The last gear of a robot car's gearbox also has to carry the road wheel. Heights run along its axis from the gearbox's middle plane.

- Driven by a 12-tooth pinion, module 0.5, 20 degrees, shift +0.25, 11 mm away, reaching from 5 to 7.95 mm. Reduction 32 : 12; stall torque 76 N mm.
- A gear below ends at 5.15 mm, and the pinion's own wheel at 5.0 mm.
- Bearing: a greased 5.6 mm bore in the lid, from 8.1 to 9.4 mm.
- The wheel's socket fits a shaft 5.4 mm round with flats 3.7 mm apart. It covers 10.6 to 18.4 mm and stops on the shaft's tip.
- A 2 mm steel pin, knurled at its end, comes from below and ends at 11.3 mm. It passes the turn to an inner shaft.
- Abuse: 25 N across the axis at 28.4 mm, and 100 N outward.
- 100,000 a year, two per car.

Making gear and wheel shaft in one acetal piece saves a joint that would have to carry the full stall torque. The 32 teeth are 2.4 mm wide, from 5.3 mm up.

A 7 mm collar under the lid takes the outward pull: 100 N on the ring outside the 5.6 mm bore is about 7 MPa. A 5.5 mm journal follows, then the flatted end, drafted 0.6 degrees so that it leaves the mould.

The steel pin presses into a 1.95 mm blind seat. Its end stops on the flat floor, which sets the gears' end play, and it stiffens the shaft through the bearing. Beyond the pin the plastic stands alone: 25 N x 17.1 mm over a section modulus of 10.4 mm³ is 41 MPa at most, since the socket already shares the load there.

The tip is cored 1.6 mm wide to avoid a thick section, leaving a 1.2 mm web behind the pin.

The part in CadQuery (millimetres):

```python
"""Output gear."""

import math
import cadquery as cq

DRAFT = 0.6  # of the mouldings, degrees
BOX_T = 18.8
BOX_WALL = 1.3
BOX_FACE = BOX_T / 2
BOX_FLOOR = BOX_FACE - BOX_WALL
SHAFT_D, SHAFT_FLATS, SHAFT_END = 5.4, 3.7, 18.4
SHAFT_SHOULDER, JOURNAL_D, SHAFT_CORE_D = 10.2, 5.5, 1.6
COLLAR_D, SHAFT_WEB = 7, 1.2
END_PLAY = 0.15  # between the gears of one stack
KNURL_BORE = 1.95
MODULE, PRESSURE_ANGLE, BACKLASH = 0.5, 20, 0.1
OUTPUT_TEETH = 32
SHIFT = -0.25  # profile shift: plus on pinions, minus on wheels
PIN_L = 18
OUTPUT_PIN_Z = -6.7
OUTPUT_Z = 5.3
OUTPUT_FACE = 2.4


def lean(height):
    """How far a drafted wall of this height leans."""
    return height * math.tan(math.radians(DRAFT))


def polar(radius, degrees):
    return radius * math.cos(math.radians(degrees)), radius * math.sin(math.radians(degrees))


def flatted(plane, diameter, flats):
    """A circle with two flats that face y."""
    r, y = diameter / 2, flats / 2
    x = math.sqrt(r**2 - y**2)
    return (
        plane.moveTo(x, -y)
        .threePointArc((r, 0), (x, y))
        .lineTo(-x, y)
        .threePointArc((-r, 0), (-x, -y))
        .close()
    )


def turned(profile):
    """A solid of revolution from its half section, as (radius, z) corners."""
    return cq.Workplane("XZ").polyline(profile).close().revolve(360, (0, 0, 0), (0, 1, 0))


def teeth_outline(plane, teeth):
    """Involute teeth of a wheel, with a tooth on its x axis."""
    angle = math.radians(PRESSURE_ANGLE)
    pitch_r = MODULE * teeth / 2
    base_r, tip_r, root_r = pitch_r * math.cos(angle), pitch_r + MODULE * (1 + SHIFT), pitch_r - MODULE * (1.25 - SHIFT)
    thickness = MODULE * (math.pi / 2 + 2 * SHIFT * math.tan(angle)) - BACKLASH / 2

    def flank(radius, middle, side):
        here = math.acos(min(base_r / radius, 1))
        half = thickness / (2 * pitch_r) + math.tan(angle) - angle - math.tan(here) + here
        return polar(radius, middle + side * math.degrees(half))

    step, middle_r = 360 / teeth, (base_r + tip_r) / 2
    outline = plane.moveTo(*flank(root_r, 0, -1))
    for k in range(teeth):
        middle = k * step
        if k:
            outline = outline.lineTo(*flank(root_r, middle, -1))
        outline = (
            outline.lineTo(*flank(base_r, middle, -1))
            .threePointArc(flank(middle_r, middle, -1), flank(tip_r, middle, -1))
            .lineTo(*flank(tip_r, middle, 1))
            .threePointArc(flank(middle_r, middle, 1), flank(base_r, middle, 1))
            .lineTo(*flank(root_r, middle, 1))
        )
    return outline.close()


def shaft_end(start):
    """From start inside the gearbox: thrust collar, journal and flatted end."""
    collar = BOX_FLOOR - END_PLAY
    # The TT standard's shaft, 5.4 with flats 3.7 apart at the middle of its drafted end
    length = SHAFT_END - SHAFT_SHOULDER
    more = 2 * lean(length / 2)
    end = (
        flatted(cq.Workplane("XY", origin=(0, 0, SHAFT_SHOULDER)), SHAFT_D + more, SHAFT_FLATS + more)
        .extrude(length, taper=DRAFT)
        .faces(">Z")
        .edges()
        .chamfer(0.3)
    )
    journal = turned([
        (0, start),
        (JOURNAL_D / 2 - lean(collar - start), start),
        (JOURNAL_D / 2 - lean(1), collar - 1),
        (COLLAR_D / 2, collar - 1),
        (COLLAR_D / 2, collar),
        (JOURNAL_D / 2, collar),
        (JOURNAL_D / 2, SHAFT_SHOULDER),
        (0, SHAFT_SHOULDER),
    ])
    return journal.union(end)


def pin_seat(start, floor):
    """Tight blind seat for the output pin, with a lead-in. The pin's whole end stops on its flat floor, which sets the gears' end play."""
    seat = KNURL_BORE / 2
    return turned([(0, start), (seat + 0.3, start), (seat, start + 0.3), (seat, floor), (0, floor)])


def shaft_core(floor):
    """The shaft is cored from its tip, down to a web behind the pin's seat."""
    web = floor + SHAFT_WEB
    return turned([(0, web), (SHAFT_CORE_D / 2, web), (SHAFT_CORE_D / 2 + lean(SHAFT_END - web), SHAFT_END), (0, SHAFT_END)])


OUTPUT_BORE = OUTPUT_Z, OUTPUT_PIN_Z + PIN_L

result = (
    teeth_outline(cq.Workplane("XY", origin=(0, 0, OUTPUT_Z)), OUTPUT_TEETH)
    .extrude(OUTPUT_FACE)
    .union(shaft_end(OUTPUT_Z))
    .cut(pin_seat(*OUTPUT_BORE))
    .cut(shaft_core(OUTPUT_BORE[1]))
)
```
